Two of these blades make one folding propeller that turns anticlockwise, seen from above, and lifts 57 N at 3,400 rpm. A blade swings on an upright sleeve of 9.95 mm, 30 mm from the rotor's axis, in a slot that leaves it 8 mm of height between its washers. A flat face 12 mm inward of the sleeve must stop it at 90° to either side. The next rotor's axis is 800 mm away and its propeller is the same size, so the tip may reach 395 mm from the axis at most. Blades fly in rain and at 40 °C. They must match closely in weight, and 600 are needed a year.

Blades have to match, and 600 a year pay for a mould. The material is PPS-GF40, which stays stiff when hot and wet.

The tip lies 351 mm from the pivot, 381 mm from the axis. The chord is widest, 79 mm, at 145 mm radius, and the pitch falls from 11° there to 5° near the tip, which moves faster. Thickness drops from 4.4 mm at the root to 1.8 mm outboard. From 100 mm radius outward the thickest line lies a quarter of the chord back, which keeps the mass forward and holds off flutter; that is still to be tested.

A blade of about 67 g pulls its eye with some 1.4 kN. The boss, 18 mm across and 8 mm high, and the web round it leave 84 mm² beside the hole, so the mean stress is 17 MPa. The root's flanks lie 12 mm from the centre line and land on the stop. Its inner end is rounded to 11.5 mm, to swing past.

CAD program (CadQuery, mm):

```python
"""Blade CCW."""

import math
import cadquery as cq

PIVOT_R = 30
PIVOT_D = 10
ROOT_W, ROOT_L, ROOT_WEB = 24, 15, 4.4
ROOT_T, ROOT_BOSS_D = 8, 18  # the eye, for twice the blade's pull of 1.4 kN
BLADE_EDGE = 0.8
BLADE_ROWS = [  # radius, leading edge's y and z, chord, pitch, thickness
    (40, 11, 0, 22, 0, 4.4), (46, 11.5, 0, 23, 0, 4.4), (70, 17, 5, 50, 11, 4.4), (100, 18, 7, 71, 12, 3.9), (145, 17, 8, 79, 11, 3.3),
    (200, 15, 8, 72, 9, 2.8), (250, 14, 7, 55, 8, 2.4), (300, 13, 6, 38, 7, 2), (350, 11, 6, 23, 6, 1.8), (368, 10, 4, 18, 5, 1.8), (381, 3, -12, 9, 5, 2.6)]
BLADE_CRESTS = [(40, 0.33), (46, 0.33), (70, 0.27), (100, 0.25), (381, 0.25)]  # radius, and the share of the chord where it is thickest: mass well forward is meant to keep flutter above 4500 rpm, which is still to be tested
BLADE_SHARES = (0, 0.03, 0.12, 0.28, 0.5, 0.75, 1)  # of the chord
BLADE_STATIONS = (40, 46, 54, 64, 76, 90, 106, 124, 145, 170, 200, 230, 260, 290, 315, 335, 350, 361, 369, 375, 381)


def sin(angle):
    return math.sin(math.radians(angle))


def cos(angle):
    return math.cos(math.radians(angle))


def both_sides(points):
    """The points, then their mirror images across y = 0 on the way back."""
    return [*points, *((x, -y) for x, y in reversed(points))]


def between(rows, x):
    """The row at x, on smooth curves through the rows that never overshoot them."""
    rates = [[(v - u) / (b[0] - a[0]) for u, v in zip(a, b)] for a, b in zip(rows, rows[1:])]
    slopes = [rates[0], *([2 * p * q / (p + q) if p * q > 0 else 0 for p, q in zip(a, b)] for a, b in zip(rates, rates[1:])), rates[-1]]
    k = min(max(sum(row[0] <= x for row in rows) - 1, 0), len(rows) - 2)
    step = rows[k + 1][0] - rows[k][0]
    t = (x - rows[k][0]) / step
    return [(1 + 2 * t) * (1 - t) ** 2 * a + t * (1 - t) ** 2 * step * p + t * t * (3 - 2 * t) * b + t * t * (t - 1) * step * q for a, b, p, q in zip(rows[k], rows[k + 1], slopes[k], slopes[k + 1])]


def blade_point(radius, share, side, hand):
    """On the blade's top (side 1), camber line (0) or underside (-1), share of the chord behind the leading edge; from the pivot."""
    _, lead_y, lead_z, chord, pitch, thick = between(BLADE_ROWS, radius)
    crest = between(BLADE_CRESTS, radius)[1]
    half = BLADE_EDGE / 2 + (thick - BLADE_EDGE) / 2 * math.sqrt(share / crest) * ((1 - share) / (1 - crest)) ** ((1 - crest) / (2 * crest))
    camber = pitch / 90 * chord * share * (1 - share)
    return cq.Vector(radius - PIVOT_R, hand * (lead_y - share * chord * cos(pitch)), lead_z - share * chord * sin(pitch) + camber + side * half)


def aerofoil(hand):
    sections = []
    for radius in BLADE_STATIONS:
        top, under = ([blade_point(radius, share, side, hand) for share in BLADE_SHARES] for side in (1, -1))
        curves = [cq.Edge.makeSpline(points, parameters=list(range(len(BLADE_SHARES)))) for points in (top, under[::-1])]
        sections.append(cq.Wire.assembleEdges([curves[0], cq.Edge.makeLine(top[-1], under[-1]), curves[1], cq.Edge.makeLine(under[0], top[0])]))
    return cq.Solid.makeLoft(sections)


hand = 1

result = (
    cq.Workplane("XY")
    .circle(ROOT_W / 2 - 0.5)
    .extrude(ROOT_WEB / 2, both=True)
    .polyline(both_sides([(ROOT_L, ROOT_W / 2), (3, ROOT_W / 2), (0, ROOT_W / 2 - 1)]))
    .close()
    .extrude(ROOT_WEB / 2, both=True)
    .union(cq.Workplane("XY").circle(ROOT_BOSS_D / 2).extrude(ROOT_T / 2, both=True))
    .union(cq.Workplane(obj=aerofoil(hand)))
    .cut(cq.Workplane("XY").circle((PIVOT_D + 0.2) / 2).extrude(ROOT_T, both=True))
)
```
